Upper housing of a small steering servo, over its gears. x runs from the case's middle toward the output; heights are from the servo's base.

- Lower case ends at 27.2, 40.0 × 19.5 mm; its lips, 0.9 high, span 38.3 × 17.9.
- Four 1.7 mm thread-forming screws at x ±18.2, y ±8; tips at 33.8.
- Output bearing, 10 × 3 mm, at x 10.1 from 36.3 up; its inner ring (7.4 across) turns. Side load 140 N. A 6 mm shaft leaves upward.
- 1.5 mm gear pins at x −0.9 and −9.9, tops at 37.7 and 37.4; 80 N on the first. Their gears, 14.8 and 4.4 across at the top, reach 35.5 and 35.6 and float 0.25.
- The output's own gear, 17.2 across, lies from 29.6 to 33.2, under the stops.
- A 2 mm pin circling 5.8 mm from the output axis, top at 35.9, stops 100° either side of +x, at 120 N.
- Tray: 40.5 × 20 window, face at 27.7, 4.5 mm grommet holes on 49 × 10.
- Name label, 10.6 × 15.8.
- 200,000 a year.

One piece has to hold a bearing, two pins, two stops and the mounting, so I mould it in glass-filled nylon, parted at the underside of the tabs. Side walls are 1.0 mm and the roof 1.2 mm, with 0.5° of draft on the main walls.

The roof steps up over the gears, pins and bearing. The bearing's pocket is relieved over the inner ring so that only the outer ring touches. The pin seats are blind and drawn at 1.485 mm, a light push fit, with mouths 0.25 mm above the gears.

Each stop is a hollow post joined to the side wall. Its cradle has the pin's own 1 mm radius, which spreads the 120 N. The screws cut into 1.4 mm pilots in columns.

The tabs are 2.5 mm thick, cored 1.3 mm deep from below to avoid sinks, with a gusset on top. Their holes are open at the end. A 0.25 mm recess takes the label.

The model, in CadQuery:

```python
"""Top case."""

import cadquery as cq
from math import cos, radians, sin, tan

CASE_L, CASE_W, CORNER_R = 40.4, 20.0, 1.0
UPPER_SEAM = 27.2
SHOULDER = 36.0
DRAFT = 0.5
TAB_DRAFT = 1.0
STEP_DRAFT = 2.0
EDGE_R = 0.3
ROOT_R = 0.2
WALL = 1.2
GEAR_WALL = 1.0
INNER_R = 0.4
LEAD_IN = 0.3
TAB_SPAN, TAB_W, TAB_T, TAB_Z, TAB_R = 54.6, 18.4, 2.5, 27.7, 1.7
MOUNT_L, MOUNT_W, MOUNT_D, MOUNT_SLOT = 49.0, 10.0, 4.5, 2.7
GUSSET_T, GUSSET_H, GUSSET_L = 1.1, 1.9, 6.8
TAB_RIM, TAB_POCKET = 0.9, 1.3
PLATEAU_Z, PLATEAU_D, PLATEAU_W, PLATEAU_BLEND = 38.0, 19.6, 17.8, 3.0
PAD_Z, PAD_X, PAD_L, PAD_W, PAD_R, PAD_RIM, PAD_RECESS = 38.6, -8.4, 12.8, 18.0, 0.6, 0.9, 0.25
ARC_Z, ARC_D, BUMP_D = 37.9, 14.4, 3.6
BOSS_Z, BOSS_D, RING_Z, RING_D, OUTLET_D = 40.0, 13.4, 40.5, 10.9, 6.5
SCREW_L = 36.4
SCREW_W = 16.0
SCREW_CLEAR = 1.9
SCREW_PILOT = 1.4
PILOT_END = 34.6
COLUMN_R = 1.85
STAGE_2 = dict(module=0.3, pinion=10, wheel=50)  # between the two gear pins
STAGE_4 = dict(module=0.5, pinion=11, wheel=33)  # from the pin at x -0.9 to the output, coarse enough to be sintered
TIP_ROOM = 0.4
GREASE_GAP, END_PLAY = 0.05, 0.25  # under each gear, and the float of the gears on each pin between lower case and top case
OUTPUT_X = 10.1
CENTRE_X = OUTPUT_X - STAGE_4["module"] * (STAGE_4["pinion"] + STAGE_4["wheel"]) / 2
END_X = CENTRE_X - STAGE_2["module"] * (STAGE_2["pinion"] + STAGE_2["wheel"]) / 2
PIN_BOSS_D = 3.8
FINE_CHAMFER = 0.15
PIN_SEAT_D, PIN_END_GAP = 1.485, 0.1  # cored by ground pins; the gear pins are pressed into the lower case, and the top case is pushed on them
CENTRE_PIN_Z, CENTRE_PIN_L, END_PIN_Z, END_PIN_L = 23.9, 13.8, 29.6, 7.8
B_Z = 27.5
B_H = 5.6
B_PINION_H = 2.5
C_Z = 29.5
C_PINION_H = 4.0
C_FACE = 2.0
OUT_Z = 29.6
OUT_FACE = 3.6
STOP_ANGLE = 100
STOP_R = 5.8
STOP_D = 2.0
STOP_POST_T, STOP_POST_Y, STOP_CRADLE = 3.8, 5.3, 0.5
BEARING_D = 10.0
BEARING_H = 3.0
BEARING_Z = 36.3
RACE_RELIEF_D = 8.4
SCREWS = [(i * SCREW_L / 2, j * SCREW_W / 2) for i in (-1, 1) for j in (-1, 1)]


def level(z):
    return cq.Workplane("XY", origin=(0, 0, z))


def extrude_drafted(outline, z, amount, angle, edge_r=0.0):
    """Carries an outline up or down from level z, narrowing by the draft angle; edge_r rounds the far edge."""
    inset = abs(amount) * tan(radians(angle))
    far = outline(inset).moved(cq.Location((0, 0, amount)))
    prism = level(z).placeSketch(outline(0), far).loft(ruled=True)
    return prism.faces(">Z" if amount > 0 else "<Z").edges().fillet(edge_r) if edge_r else prism


def cone(x, z, r, far_r, height):
    return cq.Workplane(obj=cq.Solid.makeCone(r, far_r, height, cq.Vector(x, 0, z)))


def rounded_rectangle(length, width, radius, x=0.0):
    """The outline of a rounded rectangle as a function of its inset."""
    return lambda inset: (
        cq.Sketch()
        .push([(x, 0)])
        .rect(length - 2 * inset, width - 2 * inset)
        .reset()
        .vertices()
        .fillet(radius - inset)
    )


def tab_outline(inset):
    mouth = (MOUNT_W + MOUNT_SLOT) / 2 + 0.1
    return (
        rounded_rectangle(TAB_SPAN, TAB_W, TAB_R)(inset)
        .reset()
        .rarray(MOUNT_L, MOUNT_W, 2, 2)
        .circle(MOUNT_D / 2 + inset, mode="s")
        .reset()
        .rarray(MOUNT_L + MOUNT_D, MOUNT_W, 2, 2)
        .rect(MOUNT_D, MOUNT_SLOT + 2 * inset, mode="s")
        .reset()
        .clean()
        .vertices(cq.selectors.BoxSelector((-TAB_SPAN, -mouth, -1), (TAB_SPAN, mouth, 1)))
        .fillet(EDGE_R - inset)
    )


def plateau_outline(inset):
    return (
        cq.Sketch()
        .push([(OUTPUT_X, 0)])
        .circle(PLATEAU_D / 2 - inset)
        .reset()
        .push([((PAD_X + OUTPUT_X) / 2, 0)])
        .rect(OUTPUT_X - PAD_X - 2 * inset, PLATEAU_W - 2 * inset)
        .reset()
        .clean()
        .vertices(cq.selectors.BoxSelector((CENTRE_X, -CASE_W, -1), (OUTPUT_X, CASE_W, 1)))
        .fillet(PLATEAU_BLEND + inset)
    )


def room_outline(inset):
    return (
        cq.Sketch()
        .rect(room_l - 2 * inset, room_w - 2 * inset)
        .push(SCREWS)
        .circle(COLUMN_R + inset, mode="s")
        .reset()
        .clean()
        .vertices()
        .fillet(INNER_R - inset)
    )


def post_outline(inset):
    x = stop_x + STOP_CRADLE - (STOP_D + STOP_POST_T) / 2
    return (
        cq.Sketch()
        .push([(x, (STOP_POST_Y + CASE_W / 2) / 2)])
        .rect(STOP_POST_T - 2 * inset, CASE_W / 2 - STOP_POST_Y - 2 * inset)
        .reset()
        .push([(x, STOP_POST_Y + WALL + CASE_W / 4)])
        .rect(STOP_POST_T - 2 * WALL + 2 * inset, CASE_W / 2 + 2 * inset, mode="s")
        .reset()
    )


def roots(part, z):
    """The edges along which walls rise from the level faces at z."""
    walls = [face for face in part.faces().vals() if face.BoundingBox().zmax > z + 0.1]
    return [edge for wall in walls for edge in wall.Edges() if all(abs(edge.positionAt(t).z - z) < 1e-4 for t in (0, 0.5, 1))]


def from_below(x, y, z):
    """Where a hole starts that runs upward."""
    return cq.Workplane(cq.Plane((x, y, z), (1, 0, 0), (0, 0, -1)))


tab_top, foot, ceiling = TAB_Z + TAB_T, SHOULDER - 2 * EDGE_R, PLATEAU_Z - WALL
room_l, room_w, room_end = CASE_L - 2 * GEAR_WALL, CASE_W - 2 * GEAR_WALL, PAD_X - PAD_L / 2 + WALL
pin_seats = [(CENTRE_X, C_Z + C_PINION_H + C_FACE + END_PLAY, CENTRE_PIN_Z + CENTRE_PIN_L + PIN_END_GAP),
             (END_X, B_Z + B_H + B_PINION_H + END_PLAY, END_PIN_Z + END_PIN_L + PIN_END_GAP)]
bearing_mouth, bearing_seat = BEARING_Z - 2 * GREASE_GAP, BEARING_Z + BEARING_H
stop_x, stop_y, post_end = OUTPUT_X + STOP_R * cos(radians(STOP_ANGLE)), STOP_R * sin(radians(STOP_ANGLE)), OUT_Z + OUT_FACE + TIP_ROOM

case_outline = rounded_rectangle(CASE_L, CASE_W, CORNER_R)
case = extrude_drafted(case_outline, TAB_Z, SHOULDER - TAB_Z, DRAFT, EDGE_R)
case = case.union(extrude_drafted(case_outline, TAB_Z, UPPER_SEAM - TAB_Z, 5))

# Mounting tabs with open holes, pockets below and gussets above
case = case.union(extrude_drafted(tab_outline, TAB_Z, TAB_T, TAB_DRAFT, EDGE_R / 2))
pockets = (
    cq.Sketch()
    .rect(TAB_SPAN - 2 * TAB_RIM, MOUNT_W - MOUNT_SLOT - 2 * TAB_RIM)
    .rect(MOUNT_L, MOUNT_W - MOUNT_SLOT)
    .rect(CASE_L + 0.2, MOUNT_W, mode="s")
    .rarray(MOUNT_L, MOUNT_W, 2, 2)
    .circle(MOUNT_D / 2 + TAB_RIM, mode="s")
    .reset()
    .clean()
)
case = case.cut(level(TAB_Z).placeSketch(pockets).extrude(TAB_POCKET))
root, tip, sunk = CASE_L / 2 - EDGE_R, CASE_L / 2 + GUSSET_L, tab_top - 0.8
gusset = (
    cq.Workplane("XZ", origin=(0, GUSSET_T / 2, 0))
    .polyline([(root, sunk), (tip, sunk), (tip, tab_top - 0.1), (root, tab_top + GUSSET_H)])
    .close()
    .extrude(GUSSET_T)
    .edges(cq.selectors.LengthNthSelector(-1))
    .fillet(EDGE_R)
)
case = case.union(gusset).union(gusset.mirror("YZ"))

# Plateau over the gears, the arc round the pin at x -9.9, the stepped boss round the output, and the label pad with the centre pin's bump
case = case.union(extrude_drafted(plateau_outline, foot, PLATEAU_Z - foot, STEP_DRAFT, EDGE_R))
for x, d, top in ((END_X, ARC_D, ARC_Z), (OUTPUT_X, BOSS_D, BOSS_Z), (OUTPUT_X, RING_D, RING_Z)):
    step = cone(x, foot, d / 2 + (top - foot) * tan(radians(STEP_DRAFT)), d / 2, top - foot)
    case = case.union(step.faces(">Z").edges().fillet(EDGE_R))
pad_h = PAD_Z - foot
bump = cone(CENTRE_X, foot, BUMP_D / 2, BUMP_D / 2 - pad_h * tan(radians(STEP_DRAFT)), pad_h)
pad = extrude_drafted(rounded_rectangle(PAD_L, PAD_W, PAD_R, PAD_X), foot, pad_h, STEP_DRAFT).union(bump)
case = case.union(pad.faces(">Z").edges().fillet(EDGE_R / 2))
recess = rounded_rectangle(PAD_L - 2 * PAD_RIM, PAD_W - 2 * PAD_RIM, PAD_R, PAD_X)
case = case.cut(extrude_drafted(recess, PAD_Z, -PAD_RECESS, 10))

# Blends at the roots of the tabs and of each step
tab_roots = [edge for edge in roots(case, tab_top) if abs(edge.Center().x) < CASE_L / 2 and edge.Length() > GUSSET_T]
case = case.newObject(tab_roots).fillet(EDGE_R)
for z, radius in ((SHOULDER, ROOT_R), (PLATEAU_Z, EDGE_R / 2), (BOSS_Z, EDGE_R / 2)):
    case = case.newObject(roots(case, z)).fillet(radius)

# Gear room, with screw columns, bearing boss, pin bosses and the two hollow stop posts left standing
room = extrude_drafted(room_outline, UPPER_SEAM, SHOULDER - WALL - UPPER_SEAM, DRAFT, EDGE_R / 2)
rise = PLATEAU_Z - SHOULDER
upper_outline = rounded_rectangle(OUTPUT_X - room_end, PLATEAU_W - WALL - GEAR_WALL, PAD_R, (room_end + OUTPUT_X) / 2)
upper_room = extrude_drafted(upper_outline, SHOULDER - WALL, rise, TAB_DRAFT)
for x, r in ((OUTPUT_X, PLATEAU_D / 2 - WALL), (END_X, ARC_D / 2 - WALL)):
    upper_room = upper_room.union(cone(x, SHOULDER - WALL, r, r - rise * tan(radians(TAB_DRAFT)), rise))
room = room.union(upper_room)
for x, z, d in [(OUTPUT_X, bearing_mouth, BEARING_D + 2 * WALL), *((x, z, PIN_BOSS_D) for x, z, _ in pin_seats)]:
    room = room.cut(cone(x, z, d / 2, d / 2 + 0.1, ceiling - z))
post = extrude_drafted(post_outline, ceiling, post_end - ceiling, DRAFT)
room = room.cut(post).cut(post.mirror("XZ"))
# Each post takes the stop pin in a cradle of its own radius
cradles = (
    level(post_end)
    .pushPoints([(stop_x, stop_y), (stop_x, -stop_y)])
    .circle(STOP_D / 2)
    .extrude(bearing_mouth - FINE_CHAMFER - post_end)
)
case = case.cut(room.union(cradles))

# Bearing seat, relieved over the inner ring; pin seats; pilot holes of the case screws
relief = bearing_seat + 0.2
seat = (
    cq.Workplane("XZ", origin=(OUTPUT_X, 0, 0))
    .polyline([(0, bearing_mouth), (BEARING_D / 2 + LEAD_IN, bearing_mouth), (BEARING_D / 2, bearing_mouth + LEAD_IN), (BEARING_D / 2, bearing_seat),
               (RACE_RELIEF_D / 2, bearing_seat), (RACE_RELIEF_D / 2, relief), (OUTLET_D / 2, relief), (OUTLET_D / 2, RING_Z), (0, RING_Z)])
    .close()
    .revolve(360, (0, 0, 0), (0, 1, 0))
)
case = case.cut(seat)
for x, mouth, end in pin_seats:
    case = (
        case.copyWorkplane(from_below(x, 0, mouth))
        .pushPoints([(0, 0)])
        .cskHole(PIN_SEAT_D, PIN_SEAT_D + 2 * FINE_CHAMFER, 90, end - mouth)
    )
case = (
    case.copyWorkplane(from_below(0, 0, UPPER_SEAM))
    .pushPoints(SCREWS)
    .cskHole(SCREW_PILOT, SCREW_CLEAR, 60, PILOT_END - UPPER_SEAM)
)

result = case
```
